- Shuts six loose balls into a toy's turning wheel, where a child can watch them tumble.
- Datum: the drum's middle, outward along the axle.
- The wheel's rim has radius 60.3 mm and starts at 38.7 mm. A gate scar may stand 0.5 mm out of it, at one place: in the first 1.5 mm of the rim, midway between the hub's two dogs.
- The vanes between the balls end on a sphere of 75.5 mm radius about the datum. The balls are 13.5 mm and must not wedge or change pockets.
- The wheel's hub ends at 72.5 mm, with two 3 mm square dogs, opposite each other at radius 17.2 mm, to turn the cover.
- A cap, radius 19.8 mm, is screwed to the hub and bears at 74 mm. It has three lugs, 8 mm wide and 2 mm high, that reach radius 20.4 mm. One lug is in line with a dog, and each has a screw in line with it. One is cut flat at 19.9 mm, for the cap's gate scar.
- A fixed ring outside, with an opening of 63.3 mm radius, starts beyond 43 mm. Its screw bosses reach further in along the axle, beside the cover's rim, and come to radius 64.9 mm. So does a lens in the ring, whose back lies on a sphere of 76.4 mm radius about the datum. The wheel floats 0.7 mm each way.
- 67 N pull, 111 N press, drops. 400,000 a year.

If this piece breaks, a child gets the balls, so it is polycarbonate; clear polystyrene would be cheaper but shatters. The dome is 1.8 mm thick, with its inside at 77.4 mm. That is 1.9 mm above the vanes, far less than a ball.

It is held in two places. In the middle, a 1.5 mm ledge is clamped between hub and cap, with notches for the dogs. At the rim, a flange reaches 63.9 mm, 0.6 mm more than the ring's opening, so the ring should still catch the cover if the cap is gone. The skirt is about 62 mm in radius and turns freely in that opening.

A collar stands round the cap's edge, with three notches for its lugs. The cover fits the dogs two ways round, but only one of them suits both the cap's lugs and its screws. On a wrongly turned cover the cap goes in only if it is turned 60° too, and then its screws miss their bosses, so the mistake shows at the screws. The skirt has two opposite pockets, which leave 0.8 mm of room for the wheel's gate scar. Its own gate is on the hidden flange, midway between them. Its scar must stay in the first 1 mm of the flange's thickness: there, standing out 0.5 mm, it still passes the ring's bosses and lens with about 0.4 mm to spare when the wheel has floated outward. At the flange's outer edge the lens would leave it only 0.1 mm.

The part in CadQuery (millimetres):

```python
"""Clear cover."""

from math import degrees, radians, tan
import cadquery as cq

PLAY = 0.2
DRAFT = 1
GATE_ROOM, GATE_POCKET = 0.8, 6  # depth and width of a pocket for the vestige of the next piece's gate
OPENING_R = 63.3
WHEEL_Z = 38.7
DISH_RIM = 60.3
HUB_TOP = 72.5
COVER_R, COVER_WALL, CAP_R, CAP_TOP, CAP_SEAT = 79.2, 1.8, 19.8, 80.3, 74
WHEEL_R = OPENING_R + 0.6
DOG_R = 17.2
DOG = 3
LUGS, LUG_WIDE, LUG_PROUD = 3, 8, 0.6


def block(x, y, root, tip, draft=DRAFT):
    """A rib or pocket from z = root to z = tip, x by y at its tip."""
    more = 2 * abs(root - tip) * tan(radians(draft))
    return (
        cq.Workplane("XY", origin=(0, 0, tip))
        .rect(x, y)
        .workplane(offset=root - tip)
        .rect(x + more, y + more)
        .loft(ruled=True)
    )


def on_ball(radius, r):
    return r, (radius ** 2 - r ** 2) ** 0.5


def lug(top, more=0):
    """One of the cap's keys, or its notch in the cover's collar."""
    r, arc = CAP_R + LUG_PROUD + more, degrees((LUG_WIDE + 2 * more) / CAP_R)
    return (
        cq.Workplane("XZ")
        .moveTo(CAP_R - 1, CAP_SEAT)
        .lineTo(r, CAP_SEAT)
        .lineTo(r + more / 2, top)
        .lineTo(CAP_R - 1, top)
        .close()
        .revolve(arc, (0, 0, 0), (0, 1, 0))
        .rotate((0, 0, 0), (0, 0, 1), -arc / 2)
    )


def around(tool, radius, count, start=0):
    """Copies of a tool, turned about Z."""
    return (
        cq.Workplane("XY")
        .polarArray(radius, start, 360, count)
        .eachpoint(lambda loc: tool.val().moved(loc))
    )


bore, skirt, seat = DISH_RIM + PLAY, DISH_RIM + PLAY + 1.5, CAP_R + PLAY
middle = (bore + seat) / 2

cover = (
    cq.Workplane("XZ")
    # rim
    .moveTo(*on_ball(COVER_R - COVER_WALL, bore - 0.1))
    .lineTo(bore + 0.1, WHEEL_Z)
    .lineTo(WHEEL_R, WHEEL_Z)
    .lineTo(WHEEL_R, WHEEL_Z + 1.5)
    .lineTo(skirt + 0.2, WHEEL_Z + 1.5)
    .lineTo(*on_ball(COVER_R, skirt))
    .threePointArc(on_ball(COVER_R, middle), on_ball(COVER_R, seat + 3.2))
    # collar
    .lineTo(seat + 3.1, CAP_SEAT + 3.6)
    .lineTo(seat + 0.1, CAP_SEAT + 3.6)
    .lineTo(seat, CAP_SEAT)
    .lineTo(seat - 3, CAP_SEAT)
    .lineTo(seat - 3, HUB_TOP)
    .lineTo(seat + 1.7, HUB_TOP)
    .lineTo(*on_ball(COVER_R - COVER_WALL, seat + 1.8))
    .threePointArc(
        on_ball(COVER_R - COVER_WALL, middle),
        on_ball(COVER_R - COVER_WALL, bore - 0.1),
    )
    .close()
    .revolve(360, (0, 0, 0), (0, 1, 0))
    .faces(">Z")
    .edges()
    .fillet(1)
)

dogs = around(block(DOG + 4 * PLAY, DOG + 2 * PLAY, CAP_SEAT, HUB_TOP), DOG_R, 2, 90)
gates = around(block(2 * GATE_ROOM, GATE_POCKET, WHEEL_Z, WHEEL_Z + 1.5), DISH_RIM, 2)
notches = around(lug(CAP_TOP, PLAY), 0, LUGS, 90)

result = cover.cut(dogs).cut(gates).cut(notches)
```
